- Joins the two ends of an open toothed belt to the moving carriage of a linear axis.
- Datum: the beam's top (height), and the flat face of a clamp bar on the carriage, 36 mm long, against which the belt's back lies.
- Belt: HTD 3M, 9 mm wide, 1.2 mm thick behind its teeth, between heights 10.3 and 19.3. The ends meet at mid-length.
- The clamp bar has two M3 threads at ±5 mm, height 23.5.
- The carriage's plate passes at height 28; the belt's other run lies 28 mm away on the toothed side.
- Pull: 100 N, 250 N at peak, in either direction.
- 300 a year.

Friction alone would let a belt creep, so this part grips it by the teeth. Twelve grooves at 3 mm pitch take six teeth of each end. At peak each tooth carries 250 / 6 = 42 N, and the 1 mm land between grooves sees 42 / 9 = 4.7 MPa in shear.

I mill it from aluminium 6061, 38 mm long and 5 mm thick. The grooves are plain slots, 2 mm wide and 1.3 mm deep, cut with a small end mill. They are square where the teeth are round, which holds well enough on a joint that never runs over a pulley. They run out through the lower edge.

Above the belt a heel stands 1.2 mm proud and rests on the clamp bar. The two M3 screws pass through it, so they close metal on metal, and the belt's back keeps its own thickness instead of being crushed.

The top ends at height 27.5, half a millimetre under the carriage's plate.

The part in FreeCAD (millimetres):

```python
"""Belt jaw."""

import FreeCAD as App
import Part
from FreeCAD import Vector

UP = Vector(0, 0, 1)
RIGHT = Vector(1, 0, 0)
FRONT = Vector(0, -1, 0)
REAR = Vector(0, 1, 0)
CLEAR = {2: 2.4, 2.5: 2.9, 3: 3.4, 4: 4.5, 5: 5.5, 6: 6.6, 8: 9, 10: 11}  # ISO 273 medium clearance holes


def clear(m, points, way, depth):
    """Clearance holes for screws of size m."""
    return [Part.makeCylinder(CLEAR[m] / 2, depth, p, way * -1) for p in points]


def slots(points, way, along, width, travel, depth):
    """Milled slots on a face that looks along way; each reaches travel to both sides of its point."""
    side = along.cross(way) * (width / 2)
    reach = along * travel
    tip = along * (travel + width / 2)
    tools = []
    for p in points:
        a, b = p - reach - side, p + reach - side
        c, d = p + reach + side, p - reach + side
        wire = Part.Wire([
            Part.LineSegment(a, b).toShape(),
            Part.Arc(b, p + tip, c).toShape(),
            Part.LineSegment(c, d).toShape(),
            Part.Arc(d, p - tip, a).toShape(),
        ])
        tools.append(Part.Face(wire).extrude(way * -depth))
    return tools


def on_y(y, points):
    return [Vector(x, y, z) for x, z in points]


def grid(us, vs):
    return [(u, v) for u in us for v in vs]


def both(a, about=0):
    return (about - a, about + a)


def row(first, pitch, count):
    return [first + k * pitch for k in range(count)]


RAIL = dict(w=15, h=15, top=28, gap=4.3, width=34, length=61.4, along=26, across=26, thread=4, deep=5, pitch=60, sink=5.3)  # profile rail, size 15
PULLEY_PITCH = 3
BELT_W = 9
BELT_T = 1.2
BELT_Z = 10.3
CLAMP_L = 36
JAW_T = 5
CLAMP_SCREWS = both(5)
CLAMP_SCREW_Z = 23.5

start, end = both(CLAMP_L / 2 + 1)
corners = [
    (-JAW_T, BELT_Z - 1),
    (-BELT_T, BELT_Z - 1),
    (-BELT_T, BELT_Z + BELT_W + 1),
    (0, BELT_Z + BELT_W + 1),
    (0, RAIL["top"] - 0.5),
    (-JAW_T, RAIL["top"] - 0.5),
]
outline = Part.makePolygon([Vector(start, y, z) for y, z in corners + corners[:1]])
jaw = Part.Face(outline).extrude(RIGHT * (end - start))
jaw = jaw.cut(slots(on_y(-BELT_T, grid(row(-5.5 * PULLEY_PITCH, PULLEY_PITCH, 12), [BELT_Z + BELT_W / 2 - 1.2])), REAR, UP, 2, BELT_W / 2 + 1.1, 1.3))
jaw = jaw.cut(clear(3, on_y(-JAW_T, grid(CLAMP_SCREWS, [CLAMP_SCREW_Z])), FRONT, JAW_T))

result = jaw
Part.show(result)
```
